Design the output flange of a robot arm, to which hirers bolt their grippers. Distances run outward from the last reducer's output face.

- Tool side, at 44 mm: ISO 9409-1-50-4-M6, which means a 63 mm register, a 31.5 mm recess, four M6 on a 50 mm circle and a 6 mm pin hole.
- Reducer side: a 20 mm bore, 3 mm deep; eight M4 threads on a 41 mm circle; a sliding 4 mm pin hole at 20 mm radius, midway between two of the threads.
- A fixed nose cap ends at 20 mm, with a lip seal for a 50 mm track at 14 to 20 mm. The cap is 68 mm across.
- A 4 mm seat is wanted on the side for a mastering pin, at 28 mm and in line with the reducer's pin hole.
- 56 N m of torque; 400 N acting 75 mm beyond the tool face.
- Coolant and frequent tool changes.
- 300 a year.

Grippers come and go every week, so the M6 threads and the 63 mm register wear. That calls for steel: C45, turned, and plated against coolant.

From the reducer outward the piece has a 20 mm pilot, a 50 mm neck on which the seal runs, a 66 mm rim that begins 1 mm outside the cap and shields the gap, and the 63 mm register, 8 mm long.

Eight M4 × 40 screws pass through from the tool face, with their heads sunk 10 mm. They stand at 22.5° to the M6 threads, which leaves about 3 mm of metal between the holes. At 6 kN each and a friction of 0.1 they hold 98 N m against 56. The tool's load bends the joint with 400 N × 119 mm = 48 N m, or about 0.6 kN on the worst screw.

A small diamond pin, pressed 5 mm into the back, clocks the flange to the reducer.

The model, in CadQuery:

```python
"""Tool flange. The origin is the wrist's centre and z points back into the arm: the reducer's output face lies at z = -92 and the tool face at z = -136, so outward is -z."""

import math
import cadquery as cq

HAND = 136
FIT = 0.04
LEAD_IN = 0.5
DRILL_POINT = 140
JIG_POINT = 118
PITCH = {3: 0.5, 4: 0.7, 5: 0.8, 6: 1, 8: 1.25, 10: 1.5, 12: 1.75}
TAP_DRILL = {3: 2.5, 4: 3.3, 5: 4.2, 6: 5, 8: 6.8, 10: 8.5, 12: 10.2}
CLEARANCE = {3: 3.4, 4: 4.5, 5: 5.5, 6: 6.6, 8: 9, 10: 11}
COUNTERBORE = {3: 6, 4: 7.5, 5: 10, 6: 11, 8: 14, 10: 17.5}
SMALL_DOWEL = (4, 8, 5)  # diameter, length, how deep it is pressed in

J6_OUTPUT_Z = -92
J6_GRIP = 34
CAP_Z = (-96, -112)
FLANGE_SEAL = (50, 60, 6)
TOOL_RIM, TOOL_D, TOOL_STEP, TOOL_RECESS = 66, 63, 8, (31.5, 6)  # ISO 9409-1-50-4-M6
OUTPUT_PILOT, SEAL_R = (20, 3), FLANGE_SEAL[0] / 2


def blind_holes(spots, d, depth, drill_d, drilled, point=DRILL_POINT):
    """Cutters for blind holes at the spots of a workplane: d wide to depth, then drill_d wide to drilled and the drill's point."""
    r, core = d / 2, drill_d / 2
    profile = [(0, 0), (r, 0), (r, -depth), (core, -depth)]
    if drilled > depth:
        profile.append((core, -drilled))
    profile.append((0, -drilled - core / math.tan(math.radians(point / 2))))
    tool = cq.Workplane("XZ").polyline(profile).close().revolve(360, (0, 0, 0), (0, 1, 0)).val()
    return spots.eachpoint(lambda place: tool.moved(place), True)


pilot_r, pilot_tip = (OUTPUT_PILOT[0] - FIT) / 2, J6_OUTPUT_Z + OUTPUT_PILOT[1] - 0.5
tool_r, recess_r = (TOOL_D - FIT) / 2, TOOL_RECESS[0] / 2
TOOL_LINE = [
    (0, pilot_tip),
    (pilot_r - LEAD_IN, pilot_tip),
    (pilot_r, pilot_tip - LEAD_IN),
    (pilot_r, J6_OUTPUT_Z),
    (SEAL_R - LEAD_IN, J6_OUTPUT_Z),
    (SEAL_R, J6_OUTPUT_Z - 2),
    (SEAL_R, CAP_Z[1] - 1),
    (TOOL_RIM / 2 - 1, CAP_Z[1] - 1),
    (TOOL_RIM / 2, CAP_Z[1] - 2),
    (TOOL_RIM / 2, TOOL_STEP - HAND + 1),
    (TOOL_RIM / 2 - 1, TOOL_STEP - HAND),
    (tool_r, TOOL_STEP - HAND),
    (tool_r, LEAD_IN - HAND),
    (tool_r - LEAD_IN, -HAND),
    (recess_r + LEAD_IN, -HAND),
    (recess_r, LEAD_IN - HAND),
    (recess_r, TOOL_RECESS[1] - HAND),
    (0, TOOL_RECESS[1] - HAND),
]

tool_face = cq.Workplane(cq.Plane((0, 0, -HAND), (1, 0, 0), (0, 0, -1)))
output_face = cq.Workplane("XY", origin=(0, 0, J6_OUTPUT_Z))
rim = cq.Workplane("YZ", origin=(TOOL_RIM / 2, 0, -120))

TOOL_THREADS = blind_holes(tool_face.polarArray(25, 45, 360, 4), 6, 10, TAP_DRILL[6], 10 + 2 * PITCH[6])
TOOL_DOWEL = blind_holes(tool_face.pushPoints([(25, 0)]), 6, 8, 5.8, 9)
OUTPUT_PIN = blind_holes(output_face.pushPoints([(20, 0)]), SMALL_DOWEL[0], SMALL_DOWEL[2], 3.8, SMALL_DOWEL[2] + 1)
# a reamed seat, which a 4 mm mastering pin or two-pin gauge enters
TOOL_ZERO = blind_holes(rim.pushPoints([(0, 0)]), 4, 6, 3.8, 6, JIG_POINT)

flange = (
    cq.Workplane("XZ")
    .polyline(TOOL_LINE)
    .close()
    .revolve(360, (0, 0, 0), (0, 1, 0))
    .copyWorkplane(tool_face)
    .polarArray(20.5, 22.5, 360, 8)
    .cboreHole(CLEARANCE[4], COUNTERBORE[4], HAND + J6_OUTPUT_Z - J6_GRIP)
    .cut(OUTPUT_PIN)
    .cut(TOOL_THREADS)
    .cut(TOOL_DOWEL)
    .cut(TOOL_ZERO)
)

result = flange
```
